Behind a dispenser's nozzle head stands an upright that holds the head's vertical guide. Seen from behind, with x right and z up from the foot of its front face, on the rail's centreline, the rail needs M3 threads at z 20.2, 45.2, 70.2 and 95.2 mm, its sensor at (−24.5,73.2) and (−24.5,88.2), and a 4 mm stop pin at (−10,106.4). The front face rests against the edge of a 10 mm thick slide plate, z 0 to 10, with M4 threads at (±10.5,5); on the rear face a flanged nut, M3 at (−78,6) and (−62,6), takes a 6 mm lead screw that passes through at (−70,6) and pushes with up to 100 N. A head that lands on a plate tips the guide backwards with 40 N × 105 mm = 4.2 N m and sideways with 40 N × 109 mm = 4.4 N m. A cover leaves 120 mm of height; 300 are made a year.

Two loads shape this piece: the tipping moment on the rail, and the screw's push 70 mm out to one side. An L milled from 10 mm aluminium 6061-T6 takes both in one flat part.

The upright is 47 mm wide and 112.7 mm tall, enough for rail, sensor and stop pin. At the lowest rail hole 44 mm of width remains, so 4,200 N mm gives 4,200 / 733 = 5.7 MPa; the sideways moment, across the width, adds about 1 MPa.

A foot 14 mm high reaches left to the nut. Where it leaves the upright, 100 N at 40 mm gives 4,000 / 233 = 17 MPa; a 6 mm radius eases that corner. The lead screw passes a 7 mm hole.

The joint to the slide plate is the weak spot, being only 10 mm high. Its screws have a 5 mm lever and stand 21 mm apart, so the two tipping moments pull each with 420 N and shear each with about 210 N. When the lead screw pulls the foot back, the upright also pivots on its far edge, at x 17: 100 N × 87 mm / 27.5 mm puts up to 320 N more on the screw nearer the nut, 740 N in all. M4 screws tightened to 2 N m clamp with about 2,500 N each and hold that, but they must be tight.

CAD program (build123d, mm):

```python
"""Column. Its origin lies on the rail's face, at the bottom."""

from build123d import *

X, Y, Z = Vector(1, 0, 0), Vector(0, 1, 0), Vector(0, 0, 1)
CUT = Mode.SUBTRACT
CLEAR = {2: 2.4, 3: 3.4, 4: 4.5, 5: 5.5}
REAMED = DOWEL_SEAT, PIN_SEAT, PIN_FIT = 3.98, 2.98, 3.02  # press seats for pins of 4 and 3, and a slip fit for 3
BED_Z = 62
BED_Y = 152
RAIL_PITCH = 25
BLOCK_L = 45.4
BLOCK_H = 13
FLAG_T = 1
STACK = BLOCK_H + FLAG_T
X_HOME, X_TRAVEL, Y_TRAVEL, Z_DOWN, Z_UP = -122.5, 152.5, 5, 48, 1
SLIDE_X, SLIDE_Y, SLIDE_T, SLIDE_BACK, COLUMN_T = 92, 140, 10, 25, 10
SHIFT_SCREW = -70
SHIFT_H = 6
SLIDE_Z = BED_Z + STACK
LIFT_H = SLIDE_T + Z_DOWN + BLOCK_L / 2
COLUMN_SCREWS = (-10.5, 10.5)
NUT_SCREWS = (-8, 8)
GUIDES = {"x": (Plane((X_HOME, BED_Y, BED_Z), X, Z), 200, X_TRAVEL / 2, 0, (0, X_TRAVEL)),
          "y": (Plane((SLIDE_X, SLIDE_Y, BED_Z), Y, Z), 60, 0, -Y_TRAVEL, (-Y_TRAVEL, Y_TRAVEL)),
          "z": (Plane((SLIDE_X, SLIDE_Y - SLIDE_BACK, SLIDE_Z + LIFT_H), -Z, Y), 95, 23, 0, (-Z_UP,))}


def outline(points):
    """A face through (x, y) or (x, y, corner radius)."""
    with BuildSketch() as sketch:
        Polygon(*[p[:2] for p in points], align=None)
        for x, y, radius in (p for p in points if len(p) == 3 and p[2]):
            fillet(sketch.vertices().sort_by_distance((x, y, 0))[0], radius)
    return sketch.sketch


def slab(points, start, end, plane=Plane.XY, taper=0, mode=Mode.ADD):
    """An outline drawn at start and extruded to end, along the plane's normal."""
    face = (plane.offset(start) * (outline(points) if isinstance(points, list) else points)).face()
    way = plane.z_dir * (end - start)
    face = face if face.normal_at().dot(way) > 0 else -face
    add(extrude(face, way.length, taper=taper, mode=Mode.PRIVATE), mode=mode)


def rods(places, way, d, length, mode=Mode.ADD):
    add([Solid.make_cylinder(d / 2, length, Plane(origin=p, z_dir=way)) for p in places], mode=mode)


def holes(places, way, d, depth):
    rods(places, way, d, depth, CUT)


def pair(centre, span):
    return [(centre[0] + side * span / 2, centre[1]) for side in (-1, 1)]


def rail_holes(length):
    count = (length - 10) // RAIL_PITCH + 1
    return [(RAIL_PITCH * (i - (count - 1) / 2), 0) for i in range(count)]


def guide_holes(axis):
    """Where a guide's rail screws, sensor screws and stop pins stand in the product."""
    plane, length, middle, sensor, ends = GUIDES[axis]
    rail = [(middle + u, v) for u, v in rail_holes(length)]
    pins = [(end + side * (BLOCK_L / 2 + 2), 10) for end, side in zip(ends, (-1, 1))]
    return [[plane.from_local_coords(p) for p in points] for points in (rail, pair((sensor, 24.5), 15), pins)]


origin = Vector(SLIDE_X, SLIDE_Y - SLIDE_BACK, SLIDE_Z)
rail, sensor, pins = ([p - origin for p in places] for places in guide_holes("z"))
with BuildPart() as part:
    slab([(SHIFT_SCREW - 13, 0, 2), (17, 0, 2), (17, LIFT_H + 32, 3), (-30, LIFT_H + 32, 3), (-30, 14, 6), (SHIFT_SCREW - 13, 14, 2)], 0, COLUMN_T, Plane.XZ)
    holes(rail + sensor + [(SHIFT_SCREW + u, 0, SHIFT_H) for u in NUT_SCREWS], -Y, 3, COLUMN_T)
    holes(pins, -Y, DOWEL_SEAT, COLUMN_T)
    holes([(u, 0, SLIDE_T / 2) for u in COLUMN_SCREWS], -Y, CLEAR[4], COLUMN_T)
    holes([(SHIFT_SCREW, 0, SHIFT_H)], -Y, 7, COLUMN_T)

result = part.part
```
